Five gearmotors in a telescope instrument turn large toothed wheels that carry optics. This part joins motor shaft to wheel.

Datum: top of the motor's stand, shaft axis.

- Wheels: anodised aluminium, module 2.5, 20° teeth, 25.4 mm wide, starting 16 mm above the datum.
- Four wheels have 294 teeth at 420 mm centres; one has 140 teeth at 227.5 mm.
- Backlash is set by moving the stand.
- Shaft: 14 mm, with a flat 1 mm deep, ending 38 mm above the datum.
- Four M5 cap screws stand on the datum face, on radius 35 mm, with heads 8.5 mm across and 5 mm high.
- Torque: up to 6 N m, either way, at low speed.
- Damp, cold air; little or no grease near optics.
- Five a year.

The centre distances fix the tooth count: 2 × 420 / 2.5 − 294 = 42, and the smaller wheel gives 42 as well, so one part serves all five drives.

At 6 N m the tooth force is 6 / 0.0525 = 114 N, or about 5 MPa at the tooth root. Strength does not decide the material. I take stainless 304, because it does not rust in damp air and is unlike the anodised aluminium it runs on.

The blank is turned and reamed to 14 mm, then hobbed. The teeth are 27.4 mm wide, 1 mm more than the wheel on each side, so small height errors don't shorten the contact.

The boss is 34 mm across and 14 mm high. It drops between the four screw heads, while the 110 mm toothed part runs above them. An M5 set screw halfway up the boss bears on the shaft's flat.

The model, in build123d:

```python
"""Drive pinion. z = 0 is the free end of the boss, 1 mm above the top of the motor's stand."""

import math
from build123d import *

T_THICK = 25.4
LOW = (Align.CENTER, Align.CENTER, Align.MIN)
CUT = Mode.SUBTRACT
CENTRE = [(0, 0)]


def polar(r, angle, at=(0, 0)):
    return (at[0] + r * math.cos(math.radians(angle)), at[1] + r * math.sin(math.radians(angle)))


def rod(spots, d, z0, z1, plane=Plane.XY, mode=Mode.ADD):
    with Locations(*[plane.location * Pos(x, y, z0) for x, y in spots]):
        Cylinder(d / 2, z1 - z0, align=LOW, mode=mode)


def bore(spots, d, z0, z1, plane=Plane.XY):
    rod(spots, d, z0, z1, plane, CUT)


def outline(points, plane=Plane.XY):
    """A closed sketch; a third number rounds that corner."""
    with BuildSketch(plane) as sketch:
        flat = [p[:2] for p in points]
        turn = sum(a[0] * b[1] - a[1] * b[0] for a, b in zip(flat, flat[1:] + flat[:1]))
        Polygon(*(flat if turn > 0 else flat[::-1]), align=None)
        for x, y, radius in (p for p in points if len(p) == 3):
            fillet(sketch.vertices().sort_by_distance((x, y, 0))[0], radius)
    return sketch.sketch


def annulus(inner_r, outer_r, angle=360):
    with BuildSketch() as sketch:
        Circle(outer_r)
        if inner_r:
            Circle(inner_r, mode=CUT)
        if angle < 360:
            Polygon((0, 0), *[polar(2 * outer_r, angle * k / 2) for k in (-1, 0, 1)], align=None, mode=Mode.INTERSECT)
    return sketch.sketch


def teeth(module, count, backlash, z=0, blank=False, tip=0):
    """20 degree involute teeth, the first on +x; blank gives the disc that they are hobbed from."""
    pitch_r = module * count / 2
    if blank:
        return Pos(0, 0, z) * annulus(0, pitch_r + module)
    base_r = pitch_r * math.cos(math.radians(20))
    involute = lambda r: math.tan(a := math.acos(min(1, base_r / r))) - a
    half = lambda r: math.degrees((math.pi * module / 2 - backlash) / (2 * pitch_r) + involute(pitch_r) - involute(r))
    radii = [pitch_r + module * f for f in ((-1.25, 1 + tip) if count > 130 else (-1.25, -0.6, 0, 0.5, 1))]
    return outline([polar(r, 360 * k / count + side * half(r)) for k in range(count) for side in (-1, 1) for r in radii[::-side]], Plane.XY.offset(z))


WHEEL_T = T_THICK
MODULE = 2.5
BACKLASH = 0.15
PINION_TEETH = 42
GEARMOTOR_SHAFT = 14
DRIVE_HUB_H = 14
blank = False
module = MODULE
count = PINION_TEETH
shaft = GEARMOTOR_SHAFT
hub = 34
hub_h = DRIVE_HUB_H
width = WHEEL_T + 2
set_screw = 5
blank = blank

with BuildPart() as piece:
    rod(CENTRE, hub, 0, hub_h)
    extrude(teeth(module, count, BACKLASH, hub_h, blank), width)
    bore(CENTRE, shaft, 0, hub_h + width)
    bore([(0, hub_h / 2)], set_screw, 0, hub / 2, Plane.YZ)

result = piece.part
```
